The operator reads a dose calibrator's display on a swing arm beside the hot cell. This part is the surface it stands on. The display unit weighs 3.4 kg, and its foot is 152 mm wide and 235 mm deep. It stands with the foot's middle within 20 mm of the arm's end post sideways, and within 5 mm front to back. That post is stainless, 30 mm across with a flat top, and meets your part underneath at the centre. Somebody may rest a hand on a side edge with 50 N. It gets wiped with disinfectant, and gloves must not catch on it. Nothing nearby limits its size. 20 a year.

A flat sheet of 304 stainless suits the wiping and welds straight to the post. It is cut by laser with no folds, so liquid has no rim to collect in.

At 335 x 255 mm it takes the whole foot, with room at both sides for a hand when the unit is turned or lifted. Corners have a 5 mm radius, so gloves don't catch on them.

The laser leaves every edge square and sharp, and gloves would catch on that too, so the outer edge is rounded to 0.5 mm on both faces after cutting. The sheet has no slots: a fingertip could dip into them just where a hand rests, they are hard to wipe, and nothing here needs them.

The sheet is 3 mm thick because it is held only at its centre. A 50 N hand on the side edge acts about 152 mm from the post's rim: 7.6 N m. Over the full depth that is 20 MPa. The stress gathers near the post and is higher there, which is why I don't go thinner.

The part in build123d (millimetres):

```python
"""Tray."""

import math
from functools import cache
from build123d import *

TRAY = (335, 255)


def outline(points):
    """A face through (x, y) corners; (x, y, r) is rounded."""
    runs = []
    for k, p in enumerate(points):
        b = Vector(p[:2])
        u, v = ((Vector(q[:2]) - b).normalized() for q in (points[k - 1], points[(k + 1) % len(points)]))
        if len(p) > 2 and p[2]:
            half = math.radians(u.get_angle(v)) / 2
            runs.append([b + u * p[2] / math.tan(half), b + (u + v).normalized() * p[2] * (1 / math.sin(half) - 1), b + v * p[2] / math.tan(half)])
        else:
            runs.append([b])
    edges = []
    for run, after in zip(runs, runs[1:] + runs[:1]):
        if len(run) > 1:
            edges.append(Edge.make_three_point_arc(*run))
        if (after[0] - run[-1]).length > 1e-6:
            edges.append(Edge.make_line(run[-1], after[0]))
    face = Face(Wire(edges))
    return face if face.normal_at().Z > 0 else -face


def oblong(x0, y0, x1, y1, r=0):
    return outline([(x0, y0, r), (x1, y0, r), (x1, y1, r), (x0, y1, r)])


def square(w, h=None, r=0, at=(0, 0), turn=0):
    return Pos(*at) * Rot(0, 0, turn) * oblong(-w / 2, -(h or w) / 2, w / 2, (h or w) / 2, r)


def layer(face, start, end, plane=Plane.XY, mode=Mode.ADD):
    """Extrudes a sketch between two heights over its plane."""
    extrude(plane.offset(start) * face, end - start, dir=plane.z_dir, mode=mode)


@cache
def make_tray():
    wide, deep = TRAY
    with BuildPart() as part:
        layer(square(wide, deep, 5), 0, 3)
        fillet([e for e in part.edges() if abs(e.center().Z - 1.5) > 1], 0.5)  # the outer edge, on both faces, so that gloves don't catch
    return part.part


result = make_tray()
```
